Design the pin on which a grab's drive yoke turns in the jaw's lever fork. All positions are measured along the pin's axis from the machine's middle.

- Inner fork bush: 30 mm bore, 75 to 100 mm.
- Yoke bush: 30 mm bore, 102.5 to 157.5 mm. It swings on the pin through the jaw's 76° and needs grease.
- Outer fork bush: 30 mm bore, 160 to 185 mm. Its boss ends in a face at 185, with a 6 mm ledge beside it, 20.5 mm from the axis.
- The cylinder's side is at 47.5 mm, and the head's cheek at 198 mm. The cheek stands in front of the pin with the jaws open; with them shut, the pin has swung out clear beside it, and can be greased and drawn.

The yoke pulls with 55 kN. The pin must not turn in the fork, and must come out from the outer side. Grit and rain get everywhere. Quantity: 600 a year.

With the 55 kN spread over the yoke bush, the pin bends with 0.8 kN m. At 29.9 mm diameter that is about 305 N/mm², comfortable for quenched and tempered 42CrMo4. The pin is turned, then induction-hardened and ground where the bushes run.

The 50 mm head is only 6 mm thick, which leaves 7 mm to the cheek. A flat 20 mm from the axis lies against the ledge and stops the pin turning. The shank is 127 mm long. It passes the inner bush by 17 mm, enough for an 8 mm cross hole with 12.5 mm from its centre to the end, and stops 10.5 mm short of the cylinder.

The grease nipple sits in a recess in the head, safe from stones. A 9 mm drilling leads to a 4 mm outlet at the middle of the yoke bush, on the flat's side. With the jaws shut, as the pin is greased, that is square to the pull. With them open it is nearly in line with the pull, on the side that the bending squeezes, and the hole's edge sees up to three times the 305 N/mm², or about 915. The hardened skin, good for well over 1000 N/mm², bears that. An undercut below the head gives the grinding wheel its run-out.

The part in build123d (millimetres):

```python
"""Yoke pin. z = 0 is under the head, 185 mm from the machine's middle; the shank runs inward, toward -z, and the head's flat faces +y."""

from math import radians, tan
from build123d import *

PLAY = 0.1  # comes off the shank's diameter
JIG_PLAY = 0.5  # gap from the fork's faces to the yoke's sleeve, and to the pin in the cross hole
TIP = 2
UNDERCUT = (2.5, 0.3)
SHAFT_D = 40
PIN_D = 30
PIN_HEAD_D, PIN_HEAD_T, PIN_FLAT = 50, 6, 20  # the flat is measured from the axis
CROSS_D = 8
PIN_TAIL = 17
NIPPLE_D = 10
NIPPLE_TAPPED = 9
RECESS_D, RECESS_DEEP = 20, 12
GREASE_D, GREASE_OUT_D, GREASE_PAST = 9, 4, 4  # each drilling runs just past its outlet, in the middle of a bush
ARM_Y = 160
LEVER_T, LEVER_Y = 20, 80
LEVER_BOSS_L = 25
SLEEVE_Y = LEVER_Y + LEVER_T + JIG_PLAY
SLEEVE_L = ARM_Y - JIG_PLAY - SLEEVE_Y


def half_section(points):
    """A turned piece's half section through (diameter, z)."""
    with BuildSketch(Plane.XZ) as sketch:
        Polygon(*[(d / 2, z) for d, z in points], align=None)
    return sketch.sketch


def groove(d, floor, start, width):
    return [(d, start), (floor, start), (floor, start + width), (d, start + width)]


ON_BASE = (Align.CENTER, Align.CENTER, Align.MIN)
YOKE_PIN_Y = ARM_Y + LEVER_BOSS_L
YOKE_PIN_GRIP = YOKE_PIN_Y - (LEVER_Y + LEVER_T - LEVER_BOSS_L)
YOKE_PIN_OUTLET = SLEEVE_Y + SLEEVE_L / 2 - YOKE_PIN_Y


def pin_section(d, length, head_d, head_t):
    d -= PLAY
    return half_section([(0, -length), (d - 2 * TIP, -length), (d, TIP - length), *groove(d, d - 2 * UNDERCUT[1], -UNDERCUT[0], UNDERCUT[0])[:3], (head_d, 0),
                         (head_d, head_t - TIP), (head_d - 2 * TIP, head_t), (0, head_t)])


def greaseway(face, outlet, turn=0):
    """The nipple's recess and thread, and the drilling from there to a bush; with turn = 0 it comes out on the side of the head's flat"""
    floor, point = outlet - GREASE_PAST, GREASE_D / 2 / tan(radians(70))
    with BuildPart() as way:
        revolve(half_section([(0, face), (RECESS_D, face), (RECESS_D, face - RECESS_DEEP), (NIPPLE_D, face - RECESS_DEEP),
                              (NIPPLE_D, face - RECESS_DEEP - NIPPLE_TAPPED), (GREASE_D, face - RECESS_DEEP - NIPPLE_TAPPED),
                              (GREASE_D, floor), (0, floor - point)]), Axis.Z)
        with Locations(Pos(0, 0, outlet) * Rot(0, 0, turn)):
            Cylinder(GREASE_OUT_D / 2, SHAFT_D, rotation=(-90, 0, 0), align=ON_BASE)
    return way.part


YOKE_PIN_CROSS = YOKE_PIN_GRIP + JIG_PLAY + CROSS_D / 2


def crossed_pin(d, length, cross, head_d, head_t):
    with BuildPart() as pin:
        revolve(pin_section(d, length, head_d, head_t), Axis.Z)
        with Locations((0, 0, -cross)):
            Cylinder(CROSS_D / 2, 2 * d, rotation=(90, 0, 0), mode=Mode.SUBTRACT)
    return pin.part


d = PIN_D
grip = YOKE_PIN_GRIP
cross = YOKE_PIN_CROSS
outlet = YOKE_PIN_OUTLET
turn = 0

with BuildPart() as pin:
    add(crossed_pin(d, grip + PIN_TAIL, cross, PIN_HEAD_D, PIN_HEAD_T))
    with Locations((0, PIN_FLAT, 0)):
        Box(2 * PIN_HEAD_D, PIN_HEAD_D, PIN_HEAD_T, align=(Align.CENTER, Align.MIN, Align.MIN), mode=Mode.SUBTRACT)
    add(greaseway(PIN_HEAD_T, outlet, turn), mode=Mode.SUBTRACT)

result = pin.part
```
